A pool robot's gear motor drives each track wheel through an open gear pair under water. This part sits on the motor's output shaft.

Axial positions are taken from the shaft's end, outward positive.

- Mates with an internal acetal ring: 60 teeth, module 2, 20°, tips shortened to 0.6 module, from −9 to +7 mm. Its tooth spaces narrow outward, with 0.55° of draft.
- Distance between the axes: 48 mm.
- Shaft: stainless, 7.92 mm across, with a flat 3 mm from the axis over the last 8 mm, and an M3 thread in its end.
- Room: from −12 mm (a bearing nose) to +7 mm (the wheel's web). A pan head screw, 2.4 mm high, must not stand out of the part.
- Torque: 0.5 N m rated, 0.9 N m peak, at 125 rpm.
- Sand and chlorinated water, no lubricant.
- Yearly need: 60,000.

A 48 mm centre distance at module 2 leaves 60 − 48 = 12 teeth, a 5:1 reduction. PBT-GF30 keeps its size in water and is stiff enough for small teeth. Injection moulding forms the teeth in the cavity and the bore on the core.

The teeth are 13 mm wide. At peak each carries 0.9 N m / 12 mm = 75 N, or 75 / (13 × 2 × 0.245) = 12 MPa at the root. At their inner end they are 0.2 mm thinner than standard on the pitch circle, for backlash. Draft takes off another 0.27 mm by the outer end, and the ring's tooth spaces narrow alike, so the backlash stays even.

The blind D-shaped bore is 8 mm deep and 8.02 mm across, with 0.1 mm of play on the shaft and 0.01 mm at its flat. At rated torque the flat bears about 14 MPa on average. The bore's floor rests on the shaft's end, and an M3 screw clamps it there. The screw's head sinks into a recess 3 mm deep.

A ring-shaped hollow between hub and rim avoids a thick lump of plastic under the teeth. A web 3 mm thick joins the two.

CAD program (CadQuery, mm):

```python
"""Pinion. Z runs along the shaft and points outward; the shaft's end lies at z = 160 (GEAR_SEAT)."""

import math
import cadquery as cq

DRAFT = 1
MODULE = 2
PINION_TEETH = 12
BACKLASH = 0.4
GEAR_IN = 152
GEAR_SEAT = 160
GEAR_OUT = 165
SHAFT_D, SHAFT_FLAT = 8, 7


def slope(degrees):
    return math.tan(math.radians(degrees))


def turned(points):
    """A profile of (r, z) points, revolved about Z."""
    return cq.Workplane("XZ").polyline(points).close().revolve(360, (0, 0), (0, 1))


def polar(r, degrees):
    return r * math.cos(math.radians(degrees)), r * math.sin(math.radians(degrees))


def flatted(play, z0, z1):
    """The bore for a shaft with a flat toward +X; it exceeds the nominal SHAFT_D and SHAFT_FLAT by play."""
    r = (SHAFT_D + play) / 2
    flat = SHAFT_FLAT + play - r
    half = math.sqrt(r**2 - flat**2)
    return (
        cq.Workplane("XY", origin=(0, 0, z0))
        .moveTo(flat, half)
        .threePointArc((-r, 0), (flat, -half))
        .close()
        .extrude(z1 - z0)
    )


def gear_wire(teeth, low, high, thick, z):
    """Involute teeth of 20 degrees between two radii, one of them on +X; thick is taken on the pitch circle."""
    pitch = MODULE * teeth / 2
    base = pitch * math.cos(math.radians(20))

    def involute(r):
        a = math.acos(min(base / r, 1))
        return math.degrees(math.tan(a) - a)

    def point(k, r, hand):
        return polar(r, 360 * k / teeth + hand * (math.degrees(thick / 2 / pitch) + involute(pitch) - involute(r)))

    middle = (base + high) / 2
    outline = cq.Workplane("XY", origin=(0, 0, z)).moveTo(*point(0, base, -1))
    for k in range(teeth):
        outline = (
            outline.threePointArc(point(k, middle, -1), point(k, high, -1))
            .lineTo(*point(k, high, 1))
            .threePointArc(point(k, middle, 1), point(k, base, 1))
            .threePointArc(polar(low, 360 * (k + 0.5) / teeth), point(k + 1, base, -1))
        )
    return outline.close().val()


def toothed(teeth, low, high, thick, z0, z1):
    """A toothed body with half a degree of draft toward z1."""
    less = (z1 - z0) * slope(0.55)
    wires = [
        gear_wire(teeth, low, high, thick, z0),
        gear_wire(teeth, low - less, high - less, thick - 2.2 * less, z1),
    ]
    return cq.Workplane(obj=cq.Solid.makeLoft(wires, True))


teeth = PINION_TEETH
bore = flatted(0.02, GEAR_IN, GEAR_SEAT)
hub_r = 6
screw = 3.4

pitch = MODULE * teeth / 2
root = pitch - 1.25 * MODULE

groove = turned([
    (hub_r, GEAR_IN),
    (root - 1.8, GEAR_IN),
    (root - 1.95, GEAR_SEAT - 1),
    (hub_r + 0.15, GEAR_SEAT - 1),
])
screw_hole = cq.Workplane("XY", origin=(0, 0, GEAR_SEAT - 1)).circle(screw / 2).extrude(5)

recess_r = root - 2
recess_depth = GEAR_OUT - GEAR_SEAT - 2
recess = turned([
    (0, GEAR_OUT),
    (recess_r, GEAR_OUT),
    (recess_r - recess_depth * slope(DRAFT), GEAR_OUT - recess_depth),
    (0, GEAR_OUT - recess_depth),
])

result = (
    toothed(teeth, root, pitch + MODULE, (math.pi * MODULE - BACKLASH) / 2, GEAR_IN, GEAR_OUT)
    .cut(groove)
    .cut(bore)
    .cut(screw_hole)
    .cut(recess)
)
```
